On a truck's drive motor, which turns ±90° about its upright axis, three cables of 12, 6 and 5 mm need a grip that sends them up at 45° and back over that axis. From the axis and the brake's flat top, the grip point lies 61 mm to one side and 27 mm up, with the cables 30 mm apart and the thickest in the middle, in one M20 × 1.5 and two M12 × 1.5 glands. The brake has four M5 threads at ±20 mm towards the grip and ±38 mm across, and an encoder 58 mm in diameter and 34 mm tall stands in their midst and must stay in place when the part is fitted; 200 a year, indoors.

Two flat faces at 45° to each other make this a bent sheet part: 4.8 mm S235, laser-cut, bent once with an inside radius equal to its thickness, milled at the end of its slot, then zinc plated. The thickness gives the M20 gland three threads in the sheet itself.

The foot is a fork. Its slot is 60 mm wide, 1 mm clear of the encoder all round, and open at the end away from the flap, so the arm slides in from the side without the encoder coming off. Its round end comes within 6 mm of the start of the bend, where this sheet needs about 14 mm, twice its thickness plus the bend radius, to stay flat. Cut in full by the laser, it would distort in bending, so the laser ends it in the same curve 20 mm from the axis, 16 mm short of the bend, and the last 10 mm are milled to the drawn curve after bending. The model shows the slot as finished, so in the flat pattern unfolded from it the slot must be made 10 mm shorter before it goes to the laser. A width of 96 mm leaves 10 mm outside the screw centres.

The flap rises 52 mm along its slope, with the glands at 32 mm. That keeps the large hexagon well clear of the bend and leaves 10 mm of metal above its thread.

CAD program (build123d, mm):

```python
"""Cable arm."""

import math
from functools import cache
from build123d import *

SIDES = (-1, 1)  # near, far
T5 = 4.76
CLEAR = {3: 3.4, 4: 4.5, 5: 5.5, 6: 6.6, 8: 9, 10: 11, 12: 13.5}  # clearance holes


def sin(a):
    return math.sin(math.radians(a))


def cos(a):
    return math.cos(math.radians(a))


def tan(a):
    return math.tan(math.radians(a))


def corners(a, b, at=(0, 0)):
    return [(at[0] + i * a, at[1] + j * b) for i in SIDES for j in SIDES]


LOOP_LANE = 30
GRIP_X, GRIP_W, GRIP_SCREWS = 38, 96, corners(20, 38)  # the cable arm on the brake
GRIP_ANGLE = 45
GRIP_L = 52
GRIP_AT = 32
GRIP_FLAP = Plane((GRIP_X, 0, T5), (cos(GRIP_ANGLE), 0, sin(GRIP_ANGLE)), (-sin(GRIP_ANGLE), 0, cos(GRIP_ANGLE)))  # its upper face, x up the slope
UP = (Align.CENTER, Align.CENTER, Align.MIN)
CUT = Mode.SUBTRACT


def barrel(d, z0, z1, at=((0, 0),), mode=Mode.ADD):
    with Locations(*[(x, y, z0) for x, y in at]):
        Cylinder(d / 2, z1 - z0, align=UP, mode=mode)


def window(at, w, h, r, mode=CUT):
    with Locations(at):
        SlotOverall(w, h, mode=mode) if 2 * r >= h else RectangleRounded(w, h, r, mode=mode)


def rounded_polygon(points):
    turn = sum(a[0] * b[1] - a[1] * b[0] for a, b in zip(points, [*points[1:], points[0]]))
    with BuildSketch() as shape:
        Polygon(*[p[:2] for p in points[:: 1 if turn > 0 else -1]], align=None)
        for x, y, r in (p for p in points if len(p) == 3):
            fillet(shape.vertices().sort_by_distance((x, y, 0))[0], r)
    return shape.sketch


def bent_strip(path, t, r):
    """The section of a sheet along the middle line path, with inside radius r."""
    ways = [(Vector(b) - Vector(a)).normalized() for a, b in zip(path, path[1:])]
    left, right = [], []
    for p, a, b in zip(path, [ways[0], *ways], [*ways, ways[-1]]):
        shift, turn = Vector(-a.Y - b.Y, a.X + b.X) * (t / 2 / (1 + a.dot(b))), a.cross(b).Z
        for side, s in ((left, 1), (right, -1)):
            side.append((p[0] + s * shift.X, p[1] + s * shift.Y, *([r if s * turn > 0 else r + t] if abs(turn) > 1e-6 else [])))
    return rounded_polygon(left + right[::-1])


@cache
def make_cable_arm():  # from the upright axis and the brake's flat top, with the grip towards +x
    knee, edge = GRIP_X + T5 / 2 * tan(GRIP_ANGLE / 2), GRIP_FLAP.from_local_coords((GRIP_L, 0, -T5 / 2))
    with BuildPart() as arm:
        with BuildSketch(Plane.XZ):
            add(bent_strip([(-30, T5 / 2), (knee, T5 / 2), (edge.X, edge.Z)], T5, T5))
        extrude(amount=GRIP_W / 2, both=True)
        with BuildSketch():  # round the encoder; the laser ends it at x = 20, and the last 10 are milled after bending
            window((-30, 0), 120, 60, 30, Mode.ADD)
        extrude(amount=T5, mode=CUT)
        barrel(CLEAR[5], 0, T5, GRIP_SCREWS, CUT)
        with Locations(GRIP_FLAP):
            barrel(20, -T5, 0, [(GRIP_AT, 0)], CUT)  # M20 x 1.5
            barrel(12, -T5, 0, [(GRIP_AT, s * LOOP_LANE) for s in SIDES], CUT)  # M12 x 1.5
    return arm.part


result = make_cable_arm()
```
